Free-running wheels guide and carry the track of a small indoor robot. Each turns on a bearing whose inner ring is clamped to a fixed axle. Datum: the middle plane of the track.

- Running diameter 38 mm, at about 250 rpm.
- The track's guide horns stand 5.5 mm to each side of the middle plane and rise 5.2 mm above the running surface.
- Bearing 626, 6 x 19 x 6 mm, from 1.5 mm inboard to 4.5 mm outboard of the plane. Its shields reach out to 16.4 mm diameter and must not be touched.
- A spacer of 10 mm diameter reaches the inner ring from inboard. A washer and screw head, 10 mm across, sit outboard.
- Load 67 N from the floor; up to 147 N when a track jams.
- 10 to 40 °C, dust. The bearing must stay put without glue.
- 20,000 a year.

At 20,000 a year, running against plastic or metal track parts without grease, I mould the wheel in acetal. It is 10 mm wide, which leaves 0.5 mm to each horn.

The bearing seat is moulded to size at 18.9 mm and held between 18.82 and 18.945, so the 19 mm bearing, which may be 0.009 mm under size, is always at least 0.046 mm tight. Warming by 20 K takes about 0.04 mm of that, so a new wheel still grips at 40 °C. A lip of 18.6 mm at the mouth snaps behind the bearing, and is low enough to strip off the mould core.

The seat's shoulder and five small pads touch the outer ring only. Behind them an 11 mm bore lets the spacer through with 0.5 mm all round.

A 2.2 mm web closes the inboard side. Five spokes and a 2.2 mm rim stand on it, with all pockets open outboard, so one core forms them and the walls stay even.

The part in build123d (millimetres):

```python
"""Wheel. Its inboard face is at z = 0, 5 mm inboard of the track's middle plane, and z points outboard."""

from math import cos, pi, radians, sin, tan
from build123d import *

WHEEL_D, WHEEL_W = 38, 10
WHEEL_WALL = 2.2
WHEEL_HUB_D, WHEEL_BORE = 24, 11
WHEEL_DRAFT = 0.6
SPOKES, SPOKE_W = 5, 2
SPOKE_R, SPOKE_LEAN = 1.2, 0.15
SEAT_PAD_W = 1.2
BEARING_D = 19
BEARING_W = 6
SHIELD_D = 16.4
SEAT_D, SEAT_STEP = BEARING_D - 0.1, 0.45  # moulded to size with a shoulder; it grips over the whole scatter of the moulding
LIP_D, LIP_H, LIP_LAND, LIP_MOUTH_D = 18.6, 0.5, 0.1, 19.1  # the bearing snaps in behind a lip, which strips off the core
SEAT_Z = WHEEL_W - LIP_H - BEARING_W


def toward(centre, radius, angle):
    return centre[0] + radius * cos(angle), centre[1] + radius * sin(angle)


def seat_section():
    """Radius and height along the bearing seat: lead-in, lip, and the seat down to its shoulder."""
    top = WHEEL_W - LIP_H
    return [(LIP_MOUTH_D / 2, WHEEL_W), (LIP_D / 2, top + LIP_LAND), (LIP_D / 2, top), (SEAT_D / 2, top - (SEAT_D - LIP_D) / 2), (SEAT_D / 2, SEAT_Z)]


lean = tan(radians(WHEEL_DRAFT))
r, core_r = WHEEL_D / 2, SEAT_D / 2 - SEAT_STEP
with BuildPart() as wheel:
    with BuildSketch(Plane.XZ):
        Polygon((WHEEL_BORE / 2, 0), (r, 0), (r - lean * WHEEL_W, WHEEL_W), *seat_section(), (core_r, SEAT_Z),
                (core_r - 0.05, WHEEL_WALL), (WHEEL_BORE / 2 + 0.05, WHEEL_WALL), align=None)
    revolve(axis=Axis.Z)
    fillet(wheel.edges().filter_by(GeomType.CIRCLE).group_by(Axis.Z)[-1].sort_by(SortBy.RADIUS)[-1], 0.5)
    with PolarLocations(SHIELD_D / 2, SPOKES, 180 / SPOKES):  # pads behind the bearing meet its outer ring only
        Box(WHEEL_WALL, SEAT_PAD_W, SEAT_Z, align=(Align.MIN, Align.CENTER, Align.MIN))
    for z, inset in ((WHEEL_W, 0), (WHEEL_WALL, SPOKE_LEAN)):
        with BuildSketch(Plane.XY.offset(z)) as pocket:
            Circle(r - WHEEL_WALL - inset)
            Circle(WHEEL_HUB_D / 2 + inset, mode=Mode.SUBTRACT)
            root = toward((0, 0), (SPOKE_W / 2 + inset) / sin(pi / SPOKES), pi / SPOKES)
            Polygon(root, toward(root, WHEEL_D, 0), toward(root, WHEEL_D, 2 * pi / SPOKES), align=None, mode=Mode.INTERSECT)
            fillet(pocket.vertices(), SPOKE_R - inset)
    pocket = loft(ruled=True, mode=Mode.PRIVATE)
    with PolarLocations(0, SPOKES):
        add(pocket, mode=Mode.SUBTRACT)

result = wheel.part
```
